Please design the grip for a power supply's release latch. The latch ends in a flat steel tongue, 1 mm thick and 5.6 mm wide, with a 2.4 mm hole on its centreline, 4.3 mm from the free end. The tongue points out of the unit at the user.

A thumb pushes the grip sideways to the left, 4.6 mm, with up to 20 N, often unseen and with dry or gloved hands. It must be easy to pick out by colour and must never come off.

Room, from the tongue: a mains plug lies 3.5 mm below its middle plane; a steel finger of the latch hangs on the right, 11 mm back from the free end; a fixed handle stands 11.8 mm to the left of the tongue's left edge; in front of the free end there are 6 mm. The air is warm, and plastics must be flame-retardant to V-0. We build 300,000 a year.

PC-ABS V0 is moulded straight over the tongue. Plastic runs through the 2.4 mm hole and keys the cap, so there is no clip to work loose. It is coloured maroon to mark the release.

The cap is 9 wide and 12.6 long, and ends 0.4 before the steel finger. Its body is 4.4 thick, which leaves 1.7 of plastic over each face of the tongue. On the right it flares to 6, to give the thumb a broader face. That face clears the plug by 0.5. At full travel the cap's left side is still about 5 from the handle.

Twenty-one small studs, 0.35 high in three rows of seven, stop a dry thumb from slipping. They point sideways, so a side core forms them. The two corners on the handle's side are chamfered 1.2, and the sides have 1° of draft.

The part in CadQuery (millimetres):

```python
"""Thumb cap. Moulded over the latch's tongue, flared to a studded face for the thumb.

x runs right from the left side of the unit's case, y inward from its front panel, z up from its underside.
The tongue's free end is at y = -28.3, its left edge at x = 55.6 and its middle plane at z = 33.5.
"""

import cadquery as cq

DRAFT = 1
LATCH_T, LATCH_TOP = 1, 37.4
STEP = 3.4
TONGUE_Z = LATCH_TOP - LATCH_T / 2 - STEP
FINGER_Y = (-17.3, -10.7)
CAP_X, CAP_Y, CAP_T, CAP_FACE = (54, 63), (-30.3, -17.7), 4.4, 6
STUD_D, STUD_H, STUD_PITCH, STUDS = 1, 0.35, (1.7, 1.8), (7, 3)


def make_tongue():
    """The latch's tongue, up to the root of the cord finger."""
    tongue, r = (CAP_X[0] + 1.6, CAP_X[1] - 1.8), 0.8
    end, root = CAP_Y[0] + 2, FINGER_Y[0]
    # the cap is keyed through the hole
    return (
        cq.Workplane("XY", origin=(0, 0, TONGUE_Z - LATCH_T / 2))
        .moveTo(tongue[0], root)
        .lineTo(tongue[0], end + r)
        .tangentArcPoint((r, -r))
        .lineTo(tongue[1] - r, end)
        .tangentArcPoint((r, r))
        .lineTo(tongue[1], root - r)
        .tangentArcPoint((r, r))
        .close()
        .moveTo(sum(tongue) / 2, sum(CAP_Y) / 2)
        .circle(1.2)
        .extrude(LATCH_T)
    )


(x0, x1), (y0, y1), body, face = CAP_X, CAP_Y, CAP_T / 2, CAP_FACE / 2

cap = (
    cq.Workplane("XY", origin=(0, 0, TONGUE_Z))
    .polyline([(x0 + 1.2, y0), (x1, y0), (x1, y1), (x0 + 1.2, y1), (x0, y1 - 1.2), (x0, y0 + 1.2)])
    .close()
    .extrude(face, both=True, taper=DRAFT)
)
profile = (
    cq.Workplane("XZ", origin=(0, y1, TONGUE_Z))
    .polyline([(x0, -body), (x1 - 2.6, -body), (x1 - 1.2, -face), (x1, -face), (x1, face),
               (x1 - 1.2, face), (x1 - 2.6, body), (x0, body)])
    .close()
    .extrude(y1 - y0)
)
pad = (
    cq.Workplane("XY", origin=(x0 + 4, (y0 + y1) / 2, TONGUE_Z + body))
    .placeSketch(cq.Sketch().rect(3.5, 8).vertices().fillet(0.3))
    .extrude(face - body, taper=5)
)
stud = cq.Solid.makeCone(STUD_D / 2, STUD_D / 4, STUD_H + 0.1)
studs = (
    cq.Workplane(cq.Plane(origin=(x1 - 0.1, (y0 + y1) / 2, TONGUE_Z), xDir=(0, 1, 0), normal=(1, 0, 0)))
    .rarray(*STUD_PITCH, *STUDS)
    .eachpoint(lambda loc: stud.moved(loc), useLocalCoordinates=True)
)

result = cap.intersect(profile).union(pad).union(studs).cut(make_tongue())
```
